- Carries a mower's cutter motor and slides up and down with it by 40 mm, without turning.
- Datum: the cup's axis and underside, at the top of travel.
- Motor: 42 mm across, 50 long, with an 18 mm spigot and six M4 holes on a 30 mm circle. Three hold the motor, three a shield below. A 37 x 1.5 O-ring seals its face.
- Fixed guide from 26 to 69 mm height, bore at least 56.4 mm, with a key 6.2 mm wide reaching in to 25.4 mm radius. A notch opposite the key lets the motor's two cables, 5 and 3.6 mm thick, out side by side at 58 to 69 mm.
- A turning ramp at 117.8 mm height lifts the cup, between 29 and 37 mm radius.
- A sleeve of 28.4 mm radius guides the upper end. It turns with the ramp, and its lower edge, 9.7 mm above the ramp, holds the lug down.
- Hanging weight 8 N, motor torque up to 0.25 N m. Greased; sealed from grass by a bellows, whose foot is clamped between cup and shield. 20,000 a year.

A slide this long needs a constant diameter. With only half a degree of draft, a 128 mm cup would change by 2.2 mm from end to end and rattle in its guide. So I mould it lying down, and a slide cores the inside from the open top. The outside stays at 56 mm, in glass-filled nylon for stiffness.

One 9 mm lug rides on the ramp. It stands right over the groove for the key, so the ramp's side thrust meets its support on the same side. The groove ends at 112 mm, 3 mm above the guide's top at the lowest setting. The motor's peak torque loads the key with only 0.25 / 0.0265 = 9.4 N.

Opposite, a slot 52 mm long lets the cables stay in their fixed notch while the cup moves 40 mm. The 3.5 mm floor has the O-ring's groove outside the screws.

The part in build123d (millimetres):

```python
"""Motor cup. Its outside is moulded lying down, so that it slides without draft.

Drawn at the top of its travel; z = 0 is the ground, 83 below the cup's underside.
"""

import math
from build123d import *

DRAFT = 1.0
THIN_CORNER_R = 1.2
LIFT = 40  # cut from 60 down to 20
GUIDE_TOP = 152
GUIDE_NOTCH = 141
CUP_Z, CUP_R, CUP_TOP, CUP_FLOOR = 83, 28, 211, 3.5
MOTOR_PCD = 30
LUG_Z = 205.5
LUG_D = 9
LUG_WAY = 0
KEYWAY_TOP, KEYWAY_END_WALL = GUIDE_TOP + LIFT + 3, 2.5  # the cup's groove for the guide's key ends under the lug


def tan(degrees):
    return math.tan(math.radians(degrees))


def polar(r, degrees, x=0.0, y=0.0):
    return x + r * math.cos(math.radians(degrees)), y + r * math.sin(math.radians(degrees))


def outline(points, radius=0.0):
    """A closed wire through points in space; radius rounds all corners, or those of a {corner: radius}."""
    wire = Wire.make_polygon(points)
    if not radius:
        return wire
    face = Face(wire)
    for k, r in (radius if isinstance(radius, dict) else dict.fromkeys(range(len(points)), radius)).items():
        face = face.fillet_2d(r, [min(face.vertices(), key=lambda v: (Vector(v) - Vector(points[k])).length)])
    return face.outer_wire()


def section(points, radius=0.0):
    """Half section of a round piece, as (r, z), to be revolved about z."""
    return Face(outline([(r, 0, z) for r, z in points], radius))


def between(*wires):
    """The solid that runs straight from each outline to the next."""
    return Solid.make_loft(list(wires), ruled=True)


def rounded(x, y, length, width, r, z):
    a, b = length / 2, width / 2
    return outline([(x - a, y - b, z), (x + a, y - b, z), (x + a, y + b, z), (x - a, y + b, z)], r)


def block(x, y, length, width, r, z0, z1, draft=DRAFT):
    """A rounded block of that size at z0, which narrows by its draft toward z1."""
    less = abs(z1 - z0) * tan(draft)
    return between(rounded(x, y, length, width, r, z0), rounded(x, y, length - 2 * less, width - 2 * less, r and max(r - less, 0.3), z1))


def peg(start, way, length, d, draft=DRAFT):
    """A boss, pin or hole: d across at its start, narrowing by its draft along its way."""
    plane = Plane(start, z_dir=way)
    return Solid.make_cone(d / 2, d / 2 - length * tan(draft), length, plane) if draft else Solid.make_cylinder(d / 2, length, plane)


def rim_of(solid, end):
    """The edges round its lowest (0) or highest (-1) face."""
    return solid.faces().sort_by(Axis.Z)[end].outer_wire().edges()


def softened(solid, end, radius):
    return solid.fillet(radius, rim_of(solid, end))


UP, DOWN, AHEAD, BACK = (0, 0, 1), (0, 0, -1), (1, 0, 0), (-1, 0, 0)
MOTOR_SCREWS = [polar(MOTOR_PCD / 2, 30 + 120 * k) for k in range(3)]
SHIELD_SCREWS = [polar(MOTOR_PCD / 2, 90 + 120 * k) for k in range(3)]
MOTOR_GROOVE = (36.6, 40.8, 1.15)


def turned(points, radius=0.0):
    with BuildPart() as piece:
        revolve(section(points, radius), Axis.Z)
    return piece.part


def tube(bore, outside, length):
    return turned([(bore / 2, 0), (outside / 2, 0), (outside / 2, length), (bore / 2, length)])


# Its outside, groove and lug and the ramp get silicone grease with PTFE at assembly, which the bellows keeps clean
with BuildPart() as cup:
    revolve(section([(0, CUP_Z), (CUP_R - 0.8, CUP_Z), (CUP_R, CUP_Z + 0.8), (CUP_R, CUP_TOP), (0, CUP_TOP)]), Axis.Z)
    add(peg((*polar(CUP_R - 2, LUG_WAY), LUG_Z), AHEAD, 9.5, LUG_D + 0.1, 0.55))  # the lug runs between the ramp and the sleeve's lower edge
    room = softened(peg((0, 0, CUP_TOP), DOWN, CUP_TOP - CUP_Z - CUP_FLOOR, 2 * CUP_R - 5, 0.55), 0, THIN_CORNER_R) - block(CUP_R, 0, 12, 13, 0, CUP_Z, KEYWAY_TOP + KEYWAY_END_WALL, 0.55)
    add(room, mode=Mode.SUBTRACT)
    with BuildSketch(Plane.YZ.offset(CUP_R + 0.1)):  # groove for the guide's key
        with Locations((0, KEYWAY_TOP)):
            Rectangle(6.6, KEYWAY_TOP - CUP_Z + 1, align=(Align.CENTER, Align.MAX))
    extrude(amount=-3, taper=1, mode=Mode.SUBTRACT)
    with BuildSketch(Plane.YZ.offset(-CUP_R - 0.1)):  # slot for the motor's cables
        with Locations((0, GUIDE_NOTCH + 5 + LIFT / 2)):
            SlotOverall(LIFT + 12, 10, rotation=90)
    extrude(amount=5, taper=1, mode=Mode.SUBTRACT)
    add([peg((*polar(CUP_R + 7.5, LUG_WAY), LUG_Z), BACK, 7.5, 3.4), peg((0, 0, CUP_Z), UP, CUP_FLOOR, 18.1, 0)] + [peg((x, y, CUP_Z), UP, CUP_FLOOR, 4.4, 0) for x, y in MOTOR_SCREWS + SHIELD_SCREWS], mode=Mode.SUBTRACT)
    add(tube(*MOTOR_GROOVE).moved(Location((0, 0, CUP_Z + CUP_FLOOR - MOTOR_GROOVE[2]))), mode=Mode.SUBTRACT)

result = cup.part
```
